Background: the bed of a robot track is a welded steel frame with a rack inside. Removable pans close most of it from below, but a short gap stays open at each end. This part closes that gap against powder and fingers.

Measured from the bed's centreline and from the face of the last cross tube:
- two box beams, wall 4 mm, run lengthwise; their inner faces lie 166.9 mm to each side, with edges rounded to 6 mm;
- the bed ends 70.9 mm from the cross tube;
- the cross tube lies right under the beams, and its edges are rounded to 6 mm too;
- sheet covers begin 190 mm to each side, level with the beams' undersides.

It carries only its own weight and never has to come off. The frame is painted after it is complete. 200 a year.

Since it stays on for good, it can be welded to the frame and needs no holes. That calls for the frame's own kind of steel, S235, laser-cut as a flat strip.

It lies under the beams and is 376 mm wide. Each end laps 21 mm under a beam, of which 15 mm is flat contact inside the rounded edge, and 2 mm stay free before the side cover. Its other side is 70.9 mm, the whole gap.

It is welded from inside the bed, in the grooves that the rounded edges of beams and cross tube leave above it. The seam along the cross tube also closes the slit of 0.8 mm that stays under the rounding there. The outer ends get no weld: a 3 mm fillet would reach 1 mm into the side covers' place.

There is no load to size it by. The thickness of 3.04 mm is near the beams' 4 mm wall, so both heat alike in the weld; thin cover sheet would burn through sooner. The corners have a 3 mm radius.

The model, in build123d:

```python
"""Bed floor. x runs across the bed; the origin is the middle of the underside, 35.45 from the face of the cross tube."""

from build123d import *

STRIP = 3.04
TUBE_W = 76.2
SLEEPERS = [-1870, -1100, -330, 330, 1100, 1870]
BED_L = 3958
PAN_W = 376


def plate(size, t, radius=0):
    """A flat blank on z = 0."""
    with BuildPart(mode=Mode.PRIVATE) as blank:
        with BuildSketch():
            RectangleRounded(*size, radius) if radius else Rectangle(*size)
        extrude(amount=t)
    return blank.part


BED_FLOOR = (SLEEPERS[-1] + TUBE_W / 2, BED_L / 2)  # from y, to y, counted from the middle of the bed's length

with BuildPart() as strip:
    add(plate((PAN_W, BED_FLOOR[1] - BED_FLOOR[0]), STRIP, 3))

result = strip.part
```
